Needed: a surround that closes a camera hole in a robot's round mast and holds its glass. Datum: the mast's axis, level with the lens, x outward.

1. Mast: 80 mm across, 2 mm wall, with a 25 mm hole. No screws may show, and the inside is out of reach.
2. Lens: 14 mm across, its tip at x 36.4; it sees 80 degrees and needs a clear opening of 15 mm.
3. Glass: 18 mm across, 1 mm thick, set from outside. Trolleys and hands must not scrape it.
4. For service a tight rubber collar is pulled up over the bezel, so it may stand no more than 3 mm proud, and no more than 1.5 mm at its lower end.
5. Spilled drinks run down the mast.
6. Quantity: 3,000 a year.

With no access behind and no screws in front, glue has to hold it, so the bezel needs area. I make it a saddle, 50 mm across, that follows the mast's curve. A spigot of about 24.7 mm drops into the 25 mm hole and centres it while the glue sets. It ends at x 36.8, just clear of the lens.

The outer face is arched from top to bottom: about 1 mm thick at its upper and lower ends, and 2.4 mm proud at mid-height. The rubber collar, which comes from below, can climb that.

The glass lies at x 38 to 39, and the rim above and below it rises to about 42, so a passing trolley touches plastic first. From the glass the front opens in a cone of about 56 degrees to each side of the axis, well outside the lens's 40.

Moulded PC-ABS suits a curved part with a glass seat at this volume, and it takes glue well.

The model, in FreeCAD:

```python
"""Side bezel. A saddle on the mast, with a raised rim round a dished window."""

import FreeCAD as App
import Part
from FreeCAD import Vector

mast_r = 40
bezel_d, bezel_proud = 50, 2.4
side_hole_d = 25
UP = Vector(0, 0, 1)
RIGHT = Vector(1, 0, 0)
ORIGIN = Vector(0, 0, 0)

bezel_glass_x, bezel_glass_d, bezel_back, aperture_d = 38, 18, 36.8, 15

edge, reach = mast_r + 0.9, bezel_d / 2 + 1
arc = Part.Arc(Vector(edge, 0, -reach), Vector(mast_r + bezel_proud, 0, 0), Vector(edge, 0, reach)).toShape()
sides = Part.makePolygon([
    Vector(edge, 0, reach),
    Vector(mast_r, 0, reach),
    Vector(mast_r, 0, -reach),
    Vector(edge, 0, -reach),
])
profile = Part.Face(Part.Wire([arc] + sides.Edges))
saddle = profile.revolve(ORIGIN, UP, 120).rotated(ORIGIN, UP, -60)

part = saddle.common(Part.makeCone(bezel_d / 2 + 0.3, bezel_d / 2 - 0.2, 14, Vector(30, 0, 0), RIGHT))

spigot = Part.makeCone(side_hole_d / 2 - 0.2, side_hole_d / 2 - 0.1, 5, Vector(bezel_back, 0, 0), RIGHT)
spigot = spigot.common(Part.makeCylinder(mast_r + 0.5, bezel_d, Vector(0, 0, -bezel_d / 2)))
part = part.fuse(spigot).removeSplitter()

seat = bezel_glass_d / 2 + 0.1
window = Part.Face(Part.makePolygon([
    Vector(30, 0, 0),
    Vector(30, aperture_d / 2, 0),
    Vector(bezel_glass_x, aperture_d / 2, 0),
    Vector(bezel_glass_x, seat, 0),
    Vector(bezel_glass_x + 1, seat, 0),
    Vector(43, 15, 0),
    Vector(43, 0, 0),
    Vector(30, 0, 0),
])).revolve(ORIGIN, RIGHT, 360)
part = part.cut(window).removeSplitter()

result = part
Part.show(result)
```
